A 3.5 kg battery is strapped on top of a quadcopter and must neither slide nor rub on the carbon plate beneath it. Two of these pads lie end to end along the plate's centre line and share 100 N at full acceleration; the plate is at least 44 mm wide there, windows in it leave up to 560 mm² of a pad without support, and screw heads 5.7 mm across and 1.65 mm high stand on it 22.5 mm each side of that line. They are used outdoors, and 1,200 a year are needed.

Grip and clearance are all that this piece has to give. Self-adhesive rubber sheet does both and needs no fastener.

At 3 mm thick it holds the battery 1.35 mm above the screw heads, so they cannot dent the pack. At 28 mm wide it ends 5.6 mm short of the heads on each side and lies flat. Each pad is 66.5 mm long. Less the windows, it bears on at least 66.5 × 28 − 560 = 1,302 mm², so its 50 N share presses with at most 50 / 1,302 = 0.038 MPa, which hardly compresses rubber.

The shape is a plain rectangle with 0.5 mm corners, cut from strip with one stroke of a steel-rule die.

The part in build123d (millimetres):

```python
"""Battery pad."""

from build123d import *

PAD_L, PAD_W, PAD_T, PAD_R = 66.5, 28, 3, 0.5

with BuildPart() as pad:
    with BuildSketch():
        RectangleRounded(PAD_L, PAD_W, PAD_R)
    extrude(amount=PAD_T)

result = pad.part
```
